The wearer of a cord lock needs to switch it off with the side of a weak hand, and the setting must stay put. Your part turns 90° in a 6.4 mm bore, 30.2 mm deep from the case's side wall. Take that wall and the bore's axis as datum. Four pawl tails, 2.5 mm thick, cross the bore at depths of 6.55, 12.05, 17.55 and 23.05 mm. In "lock" they rise to 0.15 mm above the axis and must be left alone; in "free" all four must be pushed down by at least 1.5 mm, against about 1 N each. A 2 mm pin, 2.9 mm deep, points at the axis from below and ends 1.7 mm short of it. A sprung 2.5 mm ball pushes out of the wall with 2.7 N, 5.6 mm from the axis, 22° from straight above it toward the hand. Sweat and rain; 200 a year.

One 6 mm shaft does the switching. Over each tail it has a notch 3.1 mm wide, with its floor 0.6 mm past the axis, so in "lock" the tails lie free by 0.45 mm. After 90° the round that is left beside the notch comes down on them and presses them about 3.1 mm, twice what is needed.

The notches and the overhanging foot would need supports in a filament print, so the part is sintered in PA12.

The fixed pin runs in a groove round a 3 mm neck. The groove's ends stop the turn at both settings, and its walls keep the shaft in. The foot carries two dimples 90° apart. The ball in a 45° flank, with friction of 0.2, holds with about 2.7 × 1.5 × 5.6 = 23 N mm. The knob stands 4.2 mm off the axis, so that takes about 5.5 N there: firm against knocks, but within reach of a knuckle. It is 5.6 mm across and 6 mm high, with a rounded top.

The model, in OpenSCAD:

```openscad
/*
Mode tab. Turning it forward brings the round of its shaft on to the pawls' tails, which holds the lock open.

Drawn in "lock". The origin lies on the bore's axis, 16 mm inside the case's side wall;
x points away from the hand, y out through that wall, and z up, away from the fixed pin.
*/

$fn = 96;
eps = 0.01;

LOCK_WIDTH = 32;
PLAY = 0.2;  // a side, wherever a piece runs in a printed one
PITCH = 5.5;
LANES = [for (k = [1.5, 0.5, -0.5, -1.5]) PITCH * k];  // index to little finger
WHEEL_THICK = 2.7;
DRUM_WIDTH = 2;
FLANGE_THICK = 0.6;
SPOOL_LENGTH = WHEEL_THICK + DRUM_WIDTH + FLANGE_THICK;
SPACER_THICK = PITCH - SPOOL_LENGTH;
WHEELS = [for (y = LANES) y + PITCH / 2 - SPACER_THICK - WHEEL_THICK / 2];  // the planes of wheels and pawls
PAWL_SLOT = WHEEL_THICK + 2 * PLAY;
CAM_SHAFT = 6;
CAM_NECK = 3;
CAM_END = -14;
CAM_TURN = 90;
CAM_NOTCH = 0.6;
TAB_ARM = 4.2;
TAB_ANGLE = 65;
TAB_FOOT = 5.8;
TAB_HUB = 3.6;
TAB_PLATE = 1.6;
TAB_KNOB = 5.6;
TAB_HEIGHT = 6;
KEEPER = 2;
KEEPER_Y = 13.1;
BALL = 2.5;
BALL_SINK = 0.6;
DETENT_RADIUS = 5.6;
DETENT_ANGLE = 112;

face = LOCK_WIDTH / 2 + PLAY;
keeper = KEEPER / 2 + 0.02;
dimple = BALL / 2 * (sqrt(2) - 1) + BALL_SINK;

function turned(p, a) = [p[0] * cos(a) - p[1] * sin(a), p[0] * sin(a) + p[1] * cos(a)];

// Stands children on the plane at y: their y points up, their z into the case.
module upright(y) {
    translate([0, y, 0]) rotate([90, 0, 0]) children();
}

// Equal boxes, one at each of ys.
module pocket(x0, x1, ys, width, z0, z1) {
    for (y = ys)
        translate([x0, y - width / 2, z0]) cube([x1 - x0, width, z1 - z0]);
}

module shaft() {
    difference() {
        // the shaft, notched over each pawl
        upright(face)
            translate([0, 0, -eps]) cylinder(d = CAM_SHAFT, h = face - CAM_END + eps);
        pocket(-CAM_SHAFT, CAM_SHAFT, WHEELS, PAWL_SLOT, -CAM_SHAFT, CAM_NOTCH);
        // the keeper's groove: its ends are the tab's stops, and its inner wall takes the detent's push
        upright(KEEPER_Y - keeper + KEEPER + 2 * PLAY)
            linear_extrude(KEEPER + 2 * PLAY)
                difference() {
                    polygon([
                        [keeper, 0],
                        [keeper, -CAM_SHAFT],
                        turned([-keeper, -CAM_SHAFT], -CAM_TURN),
                        turned([-keeper, 0], -CAM_TURN)
                    ]);
                    circle(d = CAM_NECK);
                }
    }
}

module knob() {
    round = TAB_KNOB * 0.35;
    rotate_extrude()
        intersection() {
            offset(r = round) offset(delta = -round)
                square([TAB_KNOB, 2 * TAB_HEIGHT], center = true);
            translate([0, -TAB_HEIGHT]) square([TAB_KNOB, TAB_HEIGHT]);
        }
}

module tab() {
    difference() {
        rotate(TAB_ANGLE - 90) {
            translate([0, 0, -TAB_PLATE])
                linear_extrude(TAB_PLATE)
                    hull() {
                        circle(TAB_HUB);
                        translate([0, TAB_ARM]) circle(TAB_FOOT);
                    }
            translate([0, TAB_ARM, 0]) knob();
        }
        // the detent's dimples
        for (turn = [0, CAM_TURN])
            rotate(DETENT_ANGLE - turn)
                translate([DETENT_RADIUS, 0, -BALL_SINK - PLAY])
                    cylinder(r1 = dimple - BALL_SINK - PLAY, r2 = dimple + eps, h = BALL_SINK + PLAY + eps);
    }
}

union() {
    shaft();
    upright(face) tab();
}
```
